Three identical wire shelves stand side by side in a refrigerator, at 578 mm pitch and between posts 448 mm apart from front to rear. This part is the outline of such a shelf: one cross bar and 17 thin wires are welded to it, and it carries 400 N of stock (41 kg), spread evenly. It rests in four clips, each 2 mm thick with a notch 12 mm wide. Seen from the shelf's middle, the clips of the centre shelf sit at the front and rear, 273 mm to each side. An outer shelf has two of those at its inner end and two on its outer side, 150 mm in front of and behind the middle. The air is cold and damp, and the yearly need is 9,000.

The outline is bent from one 8 mm steel wire, S355, and powder-coated after welding to keep the damp off.

Its centre line is 564 x 434 mm. Overall that is 572 x 442 mm, which leaves 6 mm between shelves and 3 mm to the posts. All corners share a 12 mm radius, so one bending tool makes them. The front and rear clips fall just inside these bends, where the wire has moved sideways by under 1 mm; the 12 mm notch takes that.

If the bar carried nothing, the front wire of an outer shelf would take 200 N over 555 mm: 200 x 555 / 8 / 50.3 mm³ = 276 MPa, against 355 MPa yield.

The ends meet in a butt weld on one short side, 60 mm from its middle, clear of both the cross bar and the clips.

CAD program (CadQuery, mm):

```python
"""Shelf frame."""

import cadquery as cq

SEAM = 0.2
SHELF_W = 564
SHELF_D = 434
SHELF_R = 12
SHELF_SEAM = 60
FRAME_D = 8

x, y, r = SHELF_W / 2, SHELF_D / 2, SHELF_R

path = (
    cq.Workplane("XY")
    .moveTo(x, SHELF_SEAM + SEAM)
    .lineTo(x, y - r)
    .tangentArcPoint((-r, r))
    .lineTo(-x + r, y)
    .tangentArcPoint((-r, -r))
    .lineTo(-x, -y + r)
    .tangentArcPoint((r, -r))
    .lineTo(x - r, -y)
    .tangentArcPoint((r, r))
    .lineTo(x, SHELF_SEAM)
)

result = (
    cq.Workplane("XZ", origin=(x, SHELF_SEAM + SEAM, 0))
    .circle(FRAME_D / 2)
    .sweep(path)
)
```
